This is the turning half of a hand-set click joint that carries a thumb or finger of a wearable hydraulic hand. The datum is the plane between the two halves, on the joint's axis. The fixed half, 23.6 mm across, has a slit spigot of 7.4 mm, whose barbs spread to 8.3 mm from 3.0 mm above the plane. Its four sprung pawls stand at 45° to the arm and reach in to a radius of 7.05 mm, between 0.8 and 1.7 mm above the plane. Their backs need room out to a radius of 9.9 mm, and each has three notches at 10° spacing. The digit is pinned to an arm with 4.9 mm holes at 16, 24 and 32 mm from the axis, 7.8 mm thick and centred on the plane. The joint should hold 0.45 N m and click by hand above that. Yearly need: 180,000.

Clicks every 10° mean 36 teeth. They run from 6.5 to 7.3 mm radius, which gives flanks of about 53°: steep enough to hold, yet the pawls still ride over. At an estimated 0.7 N m each pawl passes about 25 N to three teeth, so I choose polycarbonate for strength. The holding torque is to be tested.

The disc is a dish with a 2 mm roof and a 1.4 mm rim. Inside the rim there is 10.4 mm of radius, enough for the pawls to spring outward. The bore is 7.34 mm, so the slit spigot grips in it. A recess of 8.6 mm in the outer face takes the barbs, which end flush with the surface.

The arm has its full 7.8 mm height only beyond the other disc's rim. A gusset 14 mm wide leads its load into the dish. It is injection moulded: one core fills the dish and forms the teeth, and no slide is needed.

The model, in FreeCAD:

```python
"""Toothed disc. The hub's turning half, with a wheel of teeth for the pawls round the spigot's bearing."""

import math
import FreeCAD as App
import Part
from FreeCAD import Vector

PITCH = 8
BEAM_W = 7.4
BEAM_T = 7.8
HOLE_D, HOLE_SEAT, RECESS_D, RECESS_H = 4.9, 2.4, 6.2, 0.8
END_GAP = 0.1  # each piece ends this far short of its place on the grid
POCKET_L, POCKET_W, POCKET_RING_D, WEB = 3, 5.2, 6.9, 1
DRAFT, HOLE_DRAFT = 0.6, 1.5
SLOPE, HOLE_SLOPE = (math.tan(math.radians(angle)) for angle in (DRAFT, HOLE_DRAFT))
HUB_D = 23.6
HUB_ROOF = 2
HUB_RIM = 1.4
HUB_GAP = 0.1
HUB_NECK_W = 14
HUB_NECK_AT = 9
SPIGOT_D = 7.4
SPIGOT_GRIP = 0.06
BARB = 0.45
BARB_L = 0.9
CLICKS = 36
CLICK_ROOT_R = 6.5
CLICK_TIP_R = 7.3
CLICK_H = 1
PAWL_ANGLES = (45, 135, 225, 315)  # of the fixed half's pawls, from its arm; the wheel is turned by the first, so that its teeth meet their notches

Z = Vector(0, 0, 1)


def polygon(points):
    return Part.makePolygon(points + points[:1])


def turned(profile, angle=360):
    """A profile of (radius, height) points, turned about Z from +Y."""
    face = Part.Face(polygon([Vector(0, r, z) for r, z in profile]))
    return face.revolve(Vector(), Z, angle)


def drafted_bar(half_width, start, end):
    """A straight bar along X, with draft to both sides of the parting."""
    h = BEAM_T / 2
    w = half_width - h * SLOPE
    section = [(-half_width, 0), (-w, -h), (w, -h), (half_width, 0), (w, h), (-w, h)]
    face = Part.Face(polygon([Vector(start, y, z) for y, z in section]))
    return face.extrude(Vector(end - start, 0, 0))


def drafted_block(length, width, z, height):
    """A centred block that narrows upward from z."""
    wires = []
    for rise in (0, height):
        x, y = length / 2 - rise * SLOPE, width / 2 - rise * SLOPE
        wires.append(polygon([Vector(-x, -y, z + rise), Vector(x, -y, z + rise), Vector(x, y, z + rise), Vector(-x, y, z + rise)]))
    return Part.makeLoft(wires, True, True)


def pin_hole():
    """The room of a round hole along Z: a straight seat in the middle, draft beyond it, and a recess at each mouth for a pin's collar or lip."""
    beyond = 1
    land = BEAM_T / 2 - RECESS_H
    half = [
        (HOLE_D / 2, HOLE_SEAT / 2),
        (HOLE_D / 2 + (land - HOLE_SEAT / 2) * HOLE_SLOPE, land),
        (RECESS_D / 2 - RECESS_H * HOLE_SLOPE, land),
        (RECESS_D / 2 + beyond * HOLE_SLOPE, BEAM_T / 2 + beyond),
        (0, BEAM_T / 2 + beyond),
    ]
    return turned(half + [(r, -z) for r, z in reversed(half)])


def pocket():
    """The two waisted pockets that core a beam out between two holes; their mouths run into the recesses of round ones."""
    mouth = -BEAM_T / 2 - END_GAP
    depth = (BEAM_T - WEB) / 2 + END_GAP
    room = drafted_block(POCKET_L, POCKET_W, mouth, depth)
    ring_r = POCKET_RING_D / 2
    ring = turned([(0, mouth), (ring_r, mouth), (ring_r + depth * SLOPE, mouth + depth), (0, mouth + depth)])
    for side in (-1, 1):
        room = room.cut(ring.translated(Vector(side * PITCH / 2, 0, 0)))
    room = room.fuse(drafted_block(2 * POCKET_L + 0.4, POCKET_W, mouth, RECESS_H + END_GAP)).removeSplitter()
    return [room, room.mirror(Vector(), Z)]


def arm():
    """The outline of a straight run with round ends, raised with draft."""
    h, r = BEAM_T / 2, BEAM_W / 2
    end = turned([(0, -h), (r - h * SLOPE, -h), (r, 0), (r - h * SLOPE, h), (0, h)], 180)
    near = end.translated(Vector(2 * PITCH, 0, 0))
    far = end.rotated(Vector(), Z, 180).translated(Vector(4 * PITCH, 0, 0))
    return drafted_bar(r, 2 * PITCH, 4 * PITCH).multiFuse([near, far]).removeSplitter()


def hub_neck():
    """The arm's full height up to the other disc's rim."""
    h, r = BEAM_T / 2, HUB_D / 2 + 0.3
    rim = turned([(0, -h), (r + h * SLOPE, -h), (r, 0), (r + h * SLOPE, h), (0, h)])
    return drafted_bar(BEAM_W / 2 - 0.1, 0, 2 * PITCH).cut(rim)


def hub_dish(plate):
    """A dished disc on one side of the parting, widened toward its arm."""
    face, height = HUB_GAP / 2, (BEAM_T - HUB_GAP) / 2
    disc = Part.makeCone(HUB_D / 2, HUB_D / 2 - height * SLOPE, height, Vector(0, 0, face))

    wide, narrow = HUB_NECK_W / 2, BEAM_W / 2 - 0.2
    flank = math.hypot(1, (wide - narrow) / (2 * PITCH - HUB_NECK_AT))
    wires = []
    for rise in (0, height):
        inset, z = rise * SLOPE * flank, face + rise
        wires.append(polygon([
            Vector(HUB_NECK_AT, inset - wide, z),
            Vector(2 * PITCH, inset - narrow, z),
            Vector(2 * PITCH, narrow - inset, z),
            Vector(HUB_NECK_AT, wide - inset, z),
        ]))
    disc = disc.fuse(Part.makeLoft(wires, True, True))

    inner_r, depth = HUB_D / 2 - HUB_RIM, height - plate
    return disc.cut(Part.makeCone(inner_r, inner_r - depth * SLOPE, depth, Vector(0, 0, face))).removeSplitter()


def click_wheel(z):
    """The wheel of teeth, hanging from z, with one of them toward the first pawl."""
    points = []
    for k in range(2 * CLICKS):
        radius = CLICK_ROOT_R if k % 2 else CLICK_TIP_R
        angle = math.radians(PAWL_ANGLES[0] + 180 * k / CLICKS)
        points.append(Vector(radius * math.cos(angle), radius * math.sin(angle), z))
    return Part.Face(polygon(points)).extrude(Vector(0, 0, -CLICK_H))


roof, top, r = BEAM_T / 2 - HUB_ROOF, BEAM_T / 2, (SPIGOT_D - SPIGOT_GRIP) / 2

piece = hub_dish(HUB_ROOF).fuse(hub_neck()).fuse(arm())
piece = piece.fuse(click_wheel(roof))
piece = piece.fuse(Part.makeCylinder(r + 1.4, roof, Vector(0, 0, HUB_GAP / 2))).removeSplitter()

piece = piece.cut(Part.makeCylinder(r, 4 * BEAM_T, Vector(0, 0, -2 * BEAM_T)))
piece = piece.cut(Part.makeCylinder(r + BARB + 0.2, BEAM_T, Vector(0, 0, top - BARB_L - HUB_GAP / 2)))

hole = pin_hole()
for k in (2, 3, 4):
    piece = piece.cut(hole.translated(Vector(k * PITCH, 0, 0)))
for room in pocket():
    for k in (2.5, 3.5):
        piece = piece.cut(room.translated(Vector(k * PITCH, 0, 0)))

result = piece.removeSplitter()
Part.show(result)
```
